The tray-shaped steel pan under an outdoor transformer's oil tank needs an oil-tight wall across one end, which also carries the drain valve; 300 are needed a year, and plate is stocked in inch sizes. Measured from the top of the pan's floor and its mid-width, the pan's sides stand 312.15 mm out and 182.45 mm high with 8 mm inside bends, the valve's 38 mm spigot passes at 29.45 mm height with its 50.8 mm barrel against the outer face, two 69.85 mm angles inside the pan butt against the wall with their tops at 167.45 mm, and a thin fin wall laps 15 mm over the top of the outer face. The fin wall spans 940 mm from there up to the tank's collar, and leans half of the oil's push on it against each. The oil presses with up to 40 kPa, and the outside stands in rain and air from −25 to 40 °C.

This wall has to close the pan and hold the valve square, and a flat plate does both. I laser-cut it from 7.94 mm mild steel, a 5/16 inch stock thickness that welds readily to the pan.

The plate is 624.3 mm wide and 182.45 mm high, so it fits between the pan's sides. Its lower corners have the pan's 8 mm radius; square ones would foul the bends.

The valve's hole is 38.5 mm, which leaves 0.25 mm round the spigot. The barrel overlaps it by 6.15 mm all round, enough to seat the valve and weld it. Under the hole 10.2 mm of plate remains above the floor's seam.

At 40 kPa the oil pushes on the plate with 0.04 × 624 × 182 = 4.5 kN. The fin wall adds up to 0.04 × 624 × 940 / 2 = 11.7 kN at the top edge. The welds to the pan and its two angles carry both, 16.2 kN. Bending is to be tested on the welded tank. Paint follows welding, so that it covers the seams.

The part in build123d (millimetres):

```python
"""Drain end. z = 0 is the underside of the pan's floor, 6.35 below the floor's top; x = 0 is the middle of the plate's thickness."""

from build123d import *

SKID_H = 76.2
TANK_Y = 318.5
PAN_BEND = 8
PAN_T, PAN_END_T = 6.35, 7.94
FIN_Z = 265
DRAIN_Z = 112
DRAIN_SPIGOT = 38


def outline(corners, plane=Plane.XZ):
    """A sketch through corners (u, v); a third number rounds that corner."""
    with BuildSketch(plane) as sketch:
        with BuildLine():
            Polyline([c[:2] for c in corners], close=True)
        make_face()
        for u, v, radius in (c for c in corners if len(c) == 3):
            fillet(sketch.vertices().sort_by_distance((u, v, 0))[0], radius)
    return sketch.sketch


def pan_section(inset):
    y, top, bend = TANK_Y - inset, FIN_Z - SKID_H, PAN_BEND + PAN_T - inset
    return outline([(-y, top), (-y, inset, bend), (y, inset, bend), (y, top)], Plane.YZ)


def make_pan_end():
    with BuildPart() as part:
        extrude(pan_section(PAN_T), amount=PAN_END_T / 2, both=True)
    return part.part


with BuildPart() as part:
    add(make_pan_end())
    with BuildSketch(Plane.YZ), Locations((0, DRAIN_Z - SKID_H)):
        Circle(DRAIN_SPIGOT / 2 + 0.25)
    extrude(amount=PAN_END_T, both=True, mode=Mode.SUBTRACT)

result = part.part
```
